- Joins a small gear motor to the screw of a drone's parcel gripper.
- Datum: the outer face of the screw's bearing block; distances run toward the motor.
- Screw's end: 3.97 mm across, reaches 8.5 mm out, with a flat 0.5 mm deep from 2 mm on.
- Motor's face: at 18 mm. Its shaft, 3 mm across, reaches back to 10 mm, with a flat 0.5 mm deep from 17 mm to its tip.
- Both flats face down, and tools reach the part only from below.
- A plate lies 8.5 mm above the axis.
- Torque: 0.15 N m at the peak, 0.2 N m stalled, both ways.
- Speed: 250 rpm.
- The motor's foot can be shifted before it is tightened.
- Damp, vibration.
- 300 a year.

With 0.2 N m at most, and a motor that can be lined up before it is fixed, a rigid sleeve is enough. A flexible coupling would add parts for no gain.

The sleeve is 16 mm long, which leaves 1 mm at each end. It is turned from 6061, with a 4 mm bore for half its length and a 3 mm bore for the rest. Both are reamed from one end, so they share an axis. The step keeps the screw from going in too far.

Each shaft has an M3 set screw on its flat, 4 mm from the sleeve's end. Both threads are on the same side, to be reached from below. Both screws have a nylon locking patch, so that vibration doesn't work them loose. The flats carry the torque both ways, without relying on friction.

The outside is 11 mm. That clears the plate by 3 mm, and a 3 mm long set screw sinks at least 1 mm below the surface. It still has 2.5 mm of thread, five turns.

CAD program (build123d, mm):

```python
"""Coupling. The origin is on the axis, at the end toward the screw's bearing block, 1 mm out from the brief's datum. z runs toward the motor, and -y is down."""

from build123d import *

JOURNAL_D = 4
COUPLING_D = 11
COUPLING_L = 16
DRIVE_SHAFT = 3
SET_SCREWS_Z = (COUPLING_L / 4, 3 * COUPLING_L / 4)
DOWN = (Align.CENTER, Align.CENTER, Align.MAX)


def half_section(*points):
    """A turned profile of (radius, height) points."""
    with BuildSketch(Plane.XZ) as profile:
        Polygon(*points)
    return Sketch(profile.sketch.faces())


def bore(d, depth, lead_in=0):
    """A flat-bottomed hole at the active locations."""
    Cylinder(d / 2, depth, align=DOWN, mode=Mode.SUBTRACT)
    if lead_in:
        Cone(d / 2, d / 2 + lead_in, lead_in, align=DOWN, mode=Mode.SUBTRACT)


r = COUPLING_D / 2
with BuildPart() as coupling:
    revolve(half_section((JOURNAL_D / 2, 0), (r - 0.5, 0), (r, 0.5), (r, COUPLING_L), (DRIVE_SHAFT / 2, COUPLING_L), (DRIVE_SHAFT / 2, COUPLING_L / 2),
                         (JOURNAL_D / 2, COUPLING_L / 2)), Axis.Z)
    with Locations([Pos(0, -r, z) * Rot(90, 0, 0) for z in SET_SCREWS_Z]):
        bore(3, r)

result = coupling.part
```
